A technician frees our optical plug by pulling this part straight back with finger and thumb. Take the nose's rear face as y 0, the cable axis as x 0 and z 0, in millimetres.

It is fixed to a steel slider that comes out of the nose: two arms 0.4 thick and 4.6 high at x ±8.25, joined by a flat cross-piece 0.4 thick at z −3.35, y 1 to 4. All three have 1.2 holes. The slider moves 2 rearward and springs back, and the part must not touch the nose at rest.

Above lies the cable's rubber boot: 13 wide, underside flat at z −2.4, ending at y 26.3. Neighbouring ports leave 21 of width and 4.7 below the axis; the rack door allows 44 behind the nose, fully pulled. Expect 30 N in use and 90 N at worst, indoors. We need 100,000 a year.

I mould the tab in PA6 directly over the steel, which needs no pins or glue and lets plastic fill the holes. The web is 1.6 mm thick, so 0.6 mm covers the cross-piece on each side. Cheeks rise to z 3.1 to enclose the arms.

The tab is a loop 19 mm wide and 33.9 mm long, starting 0.1 mm behind the nose. Its web top at z −2.55 passes 0.15 mm under the boot. A window between the rails saves plastic. Beside it the two rails together have about 11.8 mm² of section, so 90 N gives under 8 MPa.

Behind the window a 9.5 mm plate takes the thumb. Its 24 studs, 0.2 mm high, start just behind the boot's end, where they cannot rub on it. Walls have draft, and the mould parts at the arms.

The model, in CadQuery:

```python
"""Pull tab. A loop with a thumb plate, moulded over the slider's bridge."""

import cadquery as cq

DRAFT = 1.5
EDGE_R = 0.3
NOSE_W = 19
END_Y = 84.3
SHEET, BEND_R, ARM_X = 0.4, 0.4, 8.25
STEP_Y, NECK_H = 68, 4.6
BRIDGE_Y, BRIDGE_L, BRIDGE_Z, KEY_D = END_Y + 2.5, 3, -3.35, 1.2  # inside the tab
TAB_GAP, TAB_L, TAB_R, RAIL_W, TAB_ZS, WEB_Z = 0.1, 34, 5.5, 2.1, (-4.15, -1.7), -2.55
WINDOW_YS, CHEEK_Z, CHEEK_YS = (5, 24.5), 3.1, (5, 7)
STUDS, STUD_PITCH, STUD_Y, STUD_D, STUD_H = (8, 3), 1.4, 28.4, 0.9, 0.2  # grip on the thumb plate


def block(width, ys, zs, x=0, r=0, corners=None, slope=DRAFT):
    """A rectangle at the first z, extruded with draft to the second."""
    plan = cq.Sketch().rect(width, ys[1] - ys[0])
    if r:
        plan = plan.vertices(corners).fillet(r)
    return (
        cq.Workplane("XY", origin=(x, sum(ys) / 2, zs[0]))
        .placeSketch(plan)
        .extrude(zs[1] - zs[0], taper=slope)
    )


def make_slider():
    """The rear of the slider: the necks of its two arms on a bridge."""
    inside, outside = ARM_X - SHEET / 2, ARM_X + SHEET / 2
    neck_end = BRIDGE_Y + BRIDGE_L / 2
    necks = (
        cq.Workplane("YZ", origin=(inside, (STEP_Y + neck_end) / 2, 0))
        .rect(neck_end - STEP_Y, NECK_H)
        .extrude(SHEET)
        .edges("|X")
        .fillet(0.2)
        .mirror("YZ", union=True)
    )

    def bend(x, z, radius):
        return (
            cq.Workplane("XY", origin=(0, BRIDGE_Y, z))
            .rect(2 * x, BRIDGE_L)
            .extrude(-z)
            .edges("|Y and <Z")
            .fillet(radius)
        )

    bridge = bend(outside, BRIDGE_Z - SHEET / 2, BEND_R + SHEET).cut(
        bend(inside, BRIDGE_Z + SHEET / 2, BEND_R)
    )
    arm_keys = cq.Workplane("YZ", origin=(0, BRIDGE_Y, 0)).circle(KEY_D / 2).extrude(NOSE_W, both=True)
    bridge_key = cq.Workplane("XY", origin=(0, BRIDGE_Y, BRIDGE_Z)).circle(KEY_D / 2).extrude(SHEET, both=True)
    return necks.union(bridge).cut(arm_keys).cut(bridge_key)


def tab_hollow():
    return (
        block(NOSE_W - 2 * RAIL_W, (-12, TAB_L - RAIL_W), (TAB_ZS[1], WEB_Z), r=TAB_R - RAIL_W)
        .faces("<Z")
        .edges()
        .fillet(0.4)
    )


low, top = TAB_ZS
tab = (
    block(NOSE_W, (TAB_GAP, TAB_L), (top, low), r=TAB_R, corners=">Y")
    .cut(tab_hollow())
    .cut(block(NOSE_W - 2 * RAIL_W - 1, WINDOW_YS, (WEB_Z, low), r=1.5))
)
for side in (-1, 1):
    tab = tab.union(
        block(RAIL_W, (TAB_GAP, CHEEK_YS[1]), (top, CHEEK_Z), side * (NOSE_W - RAIL_W) / 2, slope=1)
    )
cheek_slope = (
    cq.Workplane("YZ")
    .polyline([(CHEEK_YS[1], top), (CHEEK_YS[1], CHEEK_Z), (CHEEK_YS[0], CHEEK_Z)])
    .close()
    .extrude(NOSE_W, both=True)
)
tab = tab.cut(cheek_slope).faces(">Z").edges().fillet(EDGE_R)

studs = (
    cq.Workplane("XY", origin=(0, STUD_Y, WEB_Z))
    .rarray(STUD_PITCH, STUD_PITCH, *STUDS)
    .eachpoint(cq.Solid.makeCone(STUD_D / 2, STUD_D / 2 - STUD_H, STUD_H))
)
tab = tab.union(studs).cut(make_slider().translate((0, -END_Y, 0)))

result = tab
```
